This piece holds the battery in a toy quadcopter's belly and carries the circuit board above it. Datum: craft centre, nose to −y, z = 0 on the belly's inner floor; mm.
- Battery 25 × 41.5 × 7.5, underside z 1.2, y −17 to 24.5, leads at x 9.8 and 11.3. It enters from below. A foam pad, 27 × 8 × 4, fills 2.8 ahead of it.
- Mated plug, 14 long across x, 3.4 × 6.2, centred on y 27.6.
- Two 1.7 screws into bosses at (±17.5, 2.5), tops z 9.3.
- Board underside z 14.3, 0.8 thick, holes at (±11, −14) and (±11, 19). Grommets: bore 3, squeezed to 2.25 on each face of the board; 1.4 screws.
- Door pins, 2 across, at y −24.2, z 1.05, |x| 10 to 12.8: keep them down.
- Hatch below, 28 wide, y −15 to 36. Its shut door reaches z 0.1 at the edges, where it stops against this piece, and z 1.05 at the neck, 20 wide, that runs forward to the pins. Beside the pins, at |x| 8 to 10, its round knuckles rise to z 2.8. Its latch, 15 wide, stands at y 30.8 to 36.8, up to z 8.1.
- Switch 8.5 × 3.7 × 3.5 on the floor at y 41.6, in a pocket with 0.9 walls, 2.5 high, leads upward: keep it down.
- In a fall the battery presses upward with 12.5 N.
- 100,000 a year.

The battery comes in from below, so the tray is an upturned box in polypropylene with 0.7 mm walls, moulded over a core that fills the bay.

Three bars make its roof. The middle one, 5.8 mm wide, leads to the ears for the two screws. The outer bars carry four 2.85 mm posts for the grommets. The posts end 2.25 mm above the board, so a washer-head screw stops there and sets the squeeze.

A third of the 12.5 N bends the middle bar, 26 mm long, to 19 to 29 MPa, depending on how firmly the walls hold its ends. That is close to what polypropylene bears, and needs a drop test.

A 1.2 mm wall behind the battery has a bevelled foot that leads it in, and a notch for the leads. Behind it a hood takes the plug. Two caps trap the door's pins. A fork, open 6.6 mm for the leads, holds the switch down.

The model, in CadQuery:

```python
"""Battery tray. Walls and bars round the cell. It carries the board, and holds the door's pins and the switch down.

Heights are counted from the ground that the craft stands on: the brief's z = 0 is FLOOR, at 55.7.
"""

import math
import cadquery as cq

WALL = 0.7  # of the tray, and of the belly under it
DRAFT = 1
BELLY = 55
BELLY_REAR = 45
SCREWS = {1.7: (3.2, 1.4, 3.5, 1.9, 1.3), 1.4: (2.7, 1.15, 3.0, 1.6, 1.1), 1.2: (2.3, 1.0, 2.6, 1.3, 1.0)}
LEAD_IN = 0.3
FLOOR = BELLY + WALL
BAY_HALF, BAY_ROOF, BAY_FRONT, BAY_REAR = 13, 65, -19.8, 38.4
PAD_THICK = 4
PAD_SQUEEZE = 1.2
CELL_L = 41.5
CELL_FRONT = BAY_FRONT + PAD_THICK - PAD_SQUEEZE
CELL_END = CELL_FRONT + CELL_L
END_WALL, END_LEAD_IN, LEAD_NOTCH_X, LEAD_NOTCH_TOP = 1.2, 0.7, 8.5, 60.5  # the cell's end bears flat on this wall
HINGE_Y, HINGE_Z, HINGE_HALF, HINGE_PIN_D, HINGE_PIN_L = -24.2, FLOOR + 1.05, 10, 2, 2.8
HATCH_HALF = 14
HATCH_FRONT = CELL_FRONT + 2
HATCH_REAR = 36
HATCH_PLAY = 0.25
DOOR_WALL, DOOR_THICK = 0.8, 1.9  # the door's thickness at its edges, and where the battery lies on it
CELL_LOW = BELLY + DOOR_THICK
BARS_Y, BAR_WIDE, EAR_X, EAR_THICK = (-14, 2.5, 19), 5.8, 17.5, 1.4
SWITCH_Y = 41.6
SWITCH_L = 8.5
SWITCH_W = 3.7
SWITCH_H = 3.5
POCKET_WALL = 0.9
HOLDER_GAP = 6.6
BOARD_Z = 70
BOARD_THICK = 0.8
BOARD_SCREWS = [(x, y) for x in (-11, 11) for y in (BARS_Y[0], BARS_Y[-1])]
BOARD_TOP = BOARD_Z + BOARD_THICK
DAMPER_D = 5.4
DAMPER_GAP = 2.25
BOARD_POST_D = 2.85
BOARD_POST_TOP = BOARD_TOP + DAMPER_GAP
CELL_PLUG_LONG = 6.2
CELL_PLUG_WIDE = 3.4
CELL_PLUG_OUT = 6
CRADLE_PLAY = 0.2
CRADLE_Y = CELL_END + END_WALL + CRADLE_PLAY + CELL_PLUG_WIDE / 2
PAST = 0.3  # a room reaches so far past the rim of its shell


def tan(degrees):
    return math.tan(math.radians(degrees))


def turned(points, at=(0, 0)):
    """A solid of revolution about an upright axis, from (radius, height) corners."""
    return cq.Workplane("XZ").polyline(points).close().revolve(360, (0, 0, 0), (0, 1, 0)).translate((*at, 0))


def post(radius, tip, foot, at=(0, 0), draft=DRAFT):
    """A round post or core pin: radius at the height tip, and wider by its draft toward foot."""
    return turned([(0, tip), (radius, tip), (radius + abs(foot - tip) * tan(draft), foot), (0, foot)], at)


def block(x0, x1, y0, y1, tip, foot, draft=DRAFT):
    """A rib or pocket: x0 to x1 and y0 to y1 at the height tip, and wider by its draft toward foot."""
    high = abs(foot - tip)
    more = high * tan(draft)
    plane = cq.Plane(((x0 + x1) / 2, (y0 + y1) / 2, foot), (1, 0, 0), (0, 0, tip - foot))
    return cq.Workplane(plane).rect(x1 - x0 + 2 * more, y1 - y0 + 2 * more).extrude(high, taper=draft)


def peg(radius, tip, foot, at=(0, 0), draft=0.0, lead=LEAD_IN):
    """A post whose tip is chamfered."""
    return turned([(0, tip), (radius - lead, tip), (radius, tip + math.copysign(lead, foot - tip)), (radius + (abs(foot - tip) - lead) * tan(draft), foot), (0, foot)], at)


def across(points, half):
    """A side view (y, z) drawn out to both sides of the middle."""
    return cq.Workplane("YZ").workplane(offset=-half).polyline(points).close().extrude(2 * half)


def tray_screws():
    return [(side * EAR_X, BARS_Y[1]) for side in (1, -1)]


def bay_form(wall):
    """The tray's outside; with wall, the room inside it."""
    more = WALL - wall
    return block(-BAY_HALF - more, BAY_HALF + more, BAY_FRONT - more, BAY_REAR + more, BAY_ROOF + more, FLOOR - PAST * bool(wall))


def both_sides(x0, x1, *rest):
    return [block(x0, x1, *rest), block(-x1, -x0, *rest)]


def tray_gaps():
    """Open from below: under the ears, over the door's neck and edges, round its pins, and over the switch's pocket."""
    reach, play, pocket = EAR_X + BAR_WIDE, HINGE_PIN_D / 2 + 0.1, SWITCH_L / 2 + POCKET_WALL + 0.5
    return [*both_sides(BAY_HALF + WALL + 0.3, reach, BARS_Y[1] - BAR_WIDE / 2, BARS_Y[1] + BAR_WIDE / 2, BAY_ROOF, FLOOR - 1),
            block(-HINGE_HALF - HATCH_PLAY, HINGE_HALF + HATCH_PLAY, BAY_FRONT - 2, BAY_FRONT + 1, HINGE_Z + 0.3, FLOOR - 1),
            block(-HATCH_HALF, HATCH_HALF, HATCH_FRONT, HATCH_REAR, BELLY + DOOR_WALL, FLOOR - 1),
            block(-reach, reach, HINGE_Y - 3, HINGE_Y + play, HINGE_Z + play, FLOOR - 1),
            block(-pocket, pocket, BAY_REAR - 1, BELLY_REAR, FLOOR + SWITCH_H, FLOOR - 1)]


def end_wall():
    """Behind the cell: its foot leads the cell in, and a notch open to the hatch lets the leads through."""
    low, rear = CELL_LOW + 0.3, CELL_END + END_WALL
    wall = across([(CELL_END - 0.05, BAY_ROOF + 0.4), (CELL_END + 0.02, low + 2 * END_LEAD_IN), (CELL_END + END_LEAD_IN, low), (rear - 0.05, low), (rear + 0.05, BAY_ROOF + 0.4)], BAY_HALF + 0.4)
    return wall.cut(block(LEAD_NOTCH_X, BAY_HALF + 1, CELL_END - 1, rear + 1, LEAD_NOTCH_TOP, FLOOR))


def cradle():
    """A hood behind the end wall for the mated battery plug; the leads leave it at both ends."""
    lip, top, low, half = CRADLE_Y + CELL_PLUG_WIDE / 2 + CRADLE_PLAY, BAY_ROOF + WALL, CELL_LOW + CELL_PLUG_LONG / 2, CELL_PLUG_OUT
    side = [(CELL_END + 0.5, BAY_ROOF), (lip, BAY_ROOF), (lip + 0.05, low + 0.6), (lip + 0.4, low), (lip + WALL, low), (lip + WALL + 0.1, top), (CELL_END + 0.5, top)]
    return across(side, half + 1).intersect(block(-half, half, CELL_END, HATCH_REAR, low - 0.1, top + 0.1))


def switch_holder():
    """A fork on the tray's rear wall, with a gusset on each prong."""
    low, half, end = FLOOR + SWITCH_H, SWITCH_L / 2 + POCKET_WALL, SWITCH_Y + SWITCH_W / 2
    fork = block(-half, half, BAY_REAR + 0.4, end, low + 1, low).cut(
        block(-HOLDER_GAP / 2, HOLDER_GAP / 2, SWITCH_Y - 0.9, end + 1, low - 0.1, low + 1.1))
    gusset = across([(BAY_REAR + 0.4, low + 0.5), (end - 0.5, low + 0.5), (end - 0.5, low + 1.2), (BAY_REAR + 0.4, BAY_ROOF - 1)], half)
    return [fork, *(gusset.intersect(rib) for rib in both_sides(SWITCH_L / 2 - 0.3, SWITCH_L / 2 + 0.4, BAY_REAR, end, BAY_ROOF, low))]


top, edge = BAY_ROOF + WALL, BAY_HALF - 1.2
windows = [block(-edge, edge, a + BAR_WIDE / 2, b - BAR_WIDE / 2, BAY_ROOF - 0.1, top + 0.1) for a, b in zip(BARS_Y, BARS_Y[1:])]
well = block(-BAY_HALF - 0.01, BAY_HALF + 0.01, CELL_END + END_WALL + 0.1, BAY_REAR + 0.01, BAY_ROOF - 0.1, top + 0.1, 0)  # open above, for the slack of the leads

tray = bay_form(0)
caps = both_sides(HINGE_HALF + 0.5, HINGE_HALF + HINGE_PIN_L + 0.4, HINGE_Y - 0.7, BAY_FRONT - 0.4, HINGE_Z + 2, FLOOR)  # over the door's pins
piers = both_sides(BAY_HALF + 0.4, BAY_HALF + 2 * WALL, BARS_Y[1] - BAR_WIDE / 2 - WALL, BARS_Y[1] + BAR_WIDE / 2 + WALL, top, FLOOR)  # under the ears
for solid in [*caps, *piers]:
    tray = tray.union(solid)
for room in [bay_form(WALL), *windows, well, *tray_gaps()]:
    tray = tray.cut(room)
for solid in [end_wall(), cradle(), *switch_holder()]:
    tray = tray.union(solid)

ears = (
    cq.Workplane("XY", origin=(0, 0, BAY_ROOF))
    .pushPoints([(side * (EAR_X - 1.6), BARS_Y[1]) for side in (1, -1)])
    .slot2D(3.2 + BAR_WIDE - 0.2, BAR_WIDE - 0.2)
    .pushPoints(tray_screws())
    .circle(SCREWS[1.7][3] / 2)
    .extrude(EAR_THICK)
)
tray = tray.union(ears)

for at in BOARD_SCREWS:
    tray = tray.union(post(DAMPER_D / 2, BOARD_Z - DAMPER_GAP, top - 0.3, at).union(peg(BOARD_POST_D / 2, BOARD_POST_TOP, top, at, 0.6)))
screw_holes = (
    cq.Workplane("XY", origin=(0, 0, top + 0.5))
    .pushPoints(BOARD_SCREWS)
    .circle(SCREWS[1.4][4] / 2)
    .extrude(BOARD_POST_TOP - top - 0.5)
)
tray = tray.cut(screw_holes)

result = tray
```
